Under the cutter motor of a robotic mower, this part takes the motor's heat into the wind of the cutter's fan, and hangs the grass shroud on the motor. Datum: its upper side is z = 0, centred on the motor's axis; x points to the mower's rear; mm.

- Above it is the motor carrier's foot, a flat ring from 41 to 59 diameter, with four M4 screws on a 50 circle, at 45° to x and y, that pass through from below.
- The shroud's roof lies on the same plane, with six bosses for 3.5 tapping screws on a 164 circle, evenly spaced, the first 30° from x.
- A hub of 22 diameter turns in the middle on a 10 mm shaft; its top is at z -3. From z -20 to -29 it has a flange of 37.8 diameter, and it is already on the shaft when the plate comes up from below.
- Fan blades sweep at z -12 and below.
- The shroud leaves 210 diameter free.
- Heat: about 50 W.
- Load: 107 N sideways at z -51, when the shroud meets a root.
- Wet, abrasive clippings. 10,000 a year.

Both neighbours lie on one plane, so a flat plate will do, and a flat plate with round holes is a stamping. I take 3 mm aluminium 5052, which conducts well and stands wet grass; black anodising guards it against wear.

It is 186 mm across, which leaves 9 mm of metal outside the shroud's screw holes. Its lower face, about 0.026 m², lies open to the fan 9 mm below. At an estimated 50 W/m²K, 50 W warms it by 50 / (50 × 0.026) = 38 K on average. The heat has to spread outward through 3 mm of metal, which makes the plate a fin of about 80% efficiency, so the carrier's foot runs about 38 / 0.8 = 48 K above the wind. Both still have to be measured.

The middle hole is 39 mm, so the plate passes over the hub's flange with 0.6 mm to spare all round, the hub turns clear and the whole foot of the carrier rests on metal. The root's push makes 107 × 51 = 5.5 Nm, which the four motor screws, 35 mm apart, take with about 77 N each. The middle hole is punched first and guides the strip for the others.

The model, in CadQuery:

```python
"""Cooling plate. Here its lower side is z = 0; its upper side, the brief's datum, is z = 3."""

import math
import cadquery as cq


def sin(angle):
    return math.sin(math.radians(angle))


def cos(angle):
    return math.cos(math.radians(angle))


def polar(radius, count, start=0):
    return [(radius * cos(start + 360 * k / count), radius * sin(start + 360 * k / count)) for k in range(count)]


USUAL = dict(d=3.5, boss=7.4, pilot=2.8, clear=4.0, head=6.6, high=2.9)
DISC_R = 93
MOTOR = (70, 62, 50, 22)  # diameter, length, bolt circle, pilot
MOTOR_SCREWS = polar(MOTOR[2] / 2, 4, 45)
COOLER_T, COOLER_HOLE, COOLER_SCREWS = 3, 39, polar(82, 6, 30)  # the plate that gives the motor's heat to the fan's wind and carries the shroud


plate = (
    cq.Workplane("XY")
    .circle(DISC_R)
    .circle(COOLER_HOLE / 2)
    .pushPoints(MOTOR_SCREWS)
    .circle(4.5 / 2)
    .pushPoints(COOLER_SCREWS)
    .circle(USUAL["clear"] / 2)
    .extrude(COOLER_T)
)

result = plate
```
